Under the body of a hydraulic log grapple, between two steel side walls 188 mm apart, a floor has to keep branch stubs thicker than 25 mm away from the cylinder and stop the walls from spreading. The walls' lower edges are 184 mm long. Bark and mud that fall into the body must drop out again. Four M8 nuts sit under the roof about 145 mm above the floor, at 39 mm either side of the centre along the walls and 33 mm either side across. A socket spanner up to 20 mm in outside diameter has to reach them from below. 150 a year are needed.

Dirt and a spanner must pass, but stubs must not, so the floor is a plate with slots. It is laser-cut from 6 mm S355, 140 x 188 mm, and welded between the walls as a tie.

Three slots run across between the walls, each 150 mm long and 22 mm wide. That width passes the 20 mm socket and stops a 25 mm stub. Their pitch is 39 mm, so the outer two lie directly under the nuts.

Between the slots 17 mm bars remain, with 20 mm at the outer edges and 19 mm at the slot ends, so four unbroken strips tie one wall to the other. The rounded slot ends leave no sharp corners. All the openings are cut in the same laser pass as the outline.

The part in OpenSCAD (millimetres):

```openscad
// Belly plate.

$fn = 96;

plate = 6;
hood_half = 100;
belly_length = 140;
belly_slot = [150, 22];  // the slots pass dirt and the socket for the flange's nuts, and keep stubs out
belly_slots = 3;
hood_inside = hood_half - plate;
flange_bolts = [78, 66];

eps = 0.01;

// Slot along y, centred, size = [overall length, width]
module slot(size) {
    hull()
        for (side = [-1, 1])
            translate([0, side * (size[0] - size[1]) / 2])
                circle(d = size[1]);
}

module belly() {
    pitch = flange_bolts[0] / 2;

    difference() {
        translate([-belly_length / 2, -hood_inside, 0])
            cube([belly_length, 2 * hood_inside, plate]);

        for (i = [0 : belly_slots - 1])
            translate([(i - (belly_slots - 1) / 2) * pitch, 0, -eps])
                linear_extrude(height = plate + 2 * eps)
                    slot(belly_slot);
    }
}

belly();
```
